On a tool spindle, a lock nut clamps the rear taper bearing and a bevel wheel against a shoulder. The part between wheel and bearing sets the preload of both spindle bearings, so its length must be adjustable at assembly. Distances count rearward from the wheel's back.
- Shaft: 17 mm diameter.
- Wheel: 26 mm bore, with a key 8 mm wide that ends flush with the wheel's back and reaches from 9 to 16 mm radius. The key must not slide out.
- Bearing 30203: its inner ring's small face lies at 4.5 mm nominal and is about 21 mm across. Over the last 1.25 mm the cage needs everything outside 24 mm diameter.
- A fixed bore of 33 mm surrounds the gap.
- Besides the nut's clamping, allow 2,000 N along the shaft; 3,000 rpm, in grease.
- Make 300 a year.

Length is the working size here. The bearings stand back to back, so a shorter spacer draws the inner rings together and raises the preload. I turn the ring from C45 and grind its end faces parallel; 4.5 mm is nominal, and the final length is ground to suit each spindle. A ring made at 4.5 mm could not serve a spindle that needs more, so the blank is 5 mm long, with the extra 0.5 mm on the wide end. Only that end is ground to length, and its edges are then broken by 0.2 mm again. The narrow end keeps its 1.5 mm, as it has only 0.25 mm to spare beside the cage.

The two neighbours need different diameters. A ring small enough for the bearing's cage would drop into the wheel's 26 mm bore, and one large enough for the wheel would rub on the cage. So it is stepped: 30 mm across at the wheel, 23 mm over the last 1.5 mm.

The wide end bears on a rim 1.6 mm broad round the wheel's bore and covers most of the key's end, which keeps the key in. It clears the fixed bore by 1.5 mm. The 17.2 mm bore slides over the shaft.

The bearing's small face is the tightest contact, about 100 mm²: 2,000 N gives 20 MPa. The nut's clamping comes on top: taken as 10,000 N for a 17 mm thread, it adds 100 MPa. The sum of 120 MPa is well below the yield point of plain C45, about 300 MPa, so the steel needs no hardening.

CAD program (FreeCAD, mm):

```python
"""Spindle spacer."""

import FreeCAD as App
import Part
from FreeCAD import Vector

SPUR_MODULE = 1.5
INPUT_TEETH = 27
LAY_TEETH = 30
LAY_Z = -SPUR_MODULE * (INPUT_TEETH + LAY_TEETH) / 2
WHEEL_BACK = 31.5
REAR_BEARING = (17, 40, 13.25, 12, 11, 5.4, 14, 13)  # 30203
REAR_CUP_Z = -77.5
REAR_CONE_Z = REAR_CUP_Z - REAR_BEARING[2]
WHEEL_BACK_Z = LAY_Z - WHEEL_BACK
SPINDLE_SPACER = (17.2, 30, WHEEL_BACK_Z - REAR_CONE_Z - REAR_BEARING[3])  # its length is ground to set the spindle's preload
SPACER_NOSE_D, SPACER_NOSE_L = 23, 1.5  # clears the bearing's cage
SPACER_STOCK = 0.5  # on the wide end, beyond the nominal length; only this end is ground at assembly


def land(d, start, end, first=0, last=0):
    """A cylinder in an outline, with the chamfers at its start and its end."""
    return [(d, start, first), (d, end, last)]


def chamfered(outline):
    """The points of an outline with its chamfers worked in."""
    points = []
    for i, (d, z, size) in enumerate(outline):
        corner = Vector(d / 2, 0, z)
        if size:
            neighbours = outline[i - 1], outline[(i + 1) % len(outline)]
            points += [corner + (Vector(n[0] / 2, 0, n[1]) - corner).normalize() * size for n in neighbours]
        else:
            points.append(corner)
    return points


def half_section(outside, inside):
    """Face to revolve about z. Both outlines run the same way."""
    points = chamfered([*outside, *reversed(inside)])
    return Part.Face(Part.makePolygon(points + points[:1]))


SPACER_OUTSIDE = [*land(SPINDLE_SPACER[1], -SPACER_STOCK, SPINDLE_SPACER[2] - SPACER_NOSE_L, 0.2), *land(SPACER_NOSE_D, SPINDLE_SPACER[2] - SPACER_NOSE_L, SPINDLE_SPACER[2], 0, 0.2)]

spacer = half_section(SPACER_OUTSIDE, land(SPINDLE_SPACER[0], -SPACER_STOCK, SPINDLE_SPACER[2], 0.2, 0.2)).revolve(Vector(0, 0, 0), Vector(0, 0, 1), 360)

result = spacer
Part.show(result)
```
